During transport a tether reel's drum must not turn, even if the cable snags. A spring plunger on the side plate drops an 8 mm hardened pin into the drum, and your part receives it.

Datum: the drum's axis and the outer face of its right flange, which is 3 mm sheet. The pin is 57 mm from the axis. Its guide, a nose of 14 mm diameter, ends 9 mm from the flange, and the pin comes 8 mm out of it. Four tie rods end behind the flange on the same 57 mm radius, 90° apart, with M5 threads that are free to use. Hub screws and a pulley fill the middle, up to 81 mm diameter.

A snag of 1,000 N on the full drum, 107 mm from the axis, is the worst load. Nothing on the drum may touch the nose as it turns. One per reel, 200 a year.

A snag puts 107 N m on the drum, or 1,880 N on the pin. The pin stops 1 mm short of the flange, so the part must stand out to meet it. A 6 mm ring of 6061-T6 lets the pin enter 5 mm, and bears 1,880/(8 × 5) = 47 MPa.

The ring's face ends 3 mm short of the plunger's nose. Its four screws go into the tie rods and pass under that nose, so they are countersunk. A button head, 2.75 mm high, would leave 0.25 mm.

Four 9 mm holes lie midway between the screws, so the drum never has to turn more than a quarter to lock. Their 1 mm of play lets the pin find them.

With 94 mm inside and 134 outside, each hole has 5.5 mm of metal on both sides. The ring is laser cut, and only the screw holes need a jig.

The model, in CadQuery:

```python
"""Index ring. Takes the lock pin; the tie screws lie flush in it."""

import cadquery as cq

CLEAR = {2: 2.4, 2.5: 2.9, 3: 3.4, 4: 4.5, 5: 5.5, 6: 6.6, 8: 9}
DRUM_AT = (268.5, 196)
DRUM_ROD_R = 57
INDEX_RING = (94, 134, 6)
LOCK_Z = DRUM_AT[1] + 57
LOCK_PIN = 8

bore, outside, thick = INDEX_RING
ring = (
    cq.Workplane("XY")
    .circle(outside / 2)
    .circle(bore / 2)
    .extrude(thick)
    .faces(">Z")
    .workplane()
    .polarArray(LOCK_Z - DRUM_AT[1], 0, 360, 4)
    .hole(LOCK_PIN + 1)
    .faces(">Z")
    .workplane()
    .polarArray(DRUM_ROD_R, 45, 360, 4)
    .cskHole(CLEAR[5], 2.24 * 5, 90)
)

result = ring
```
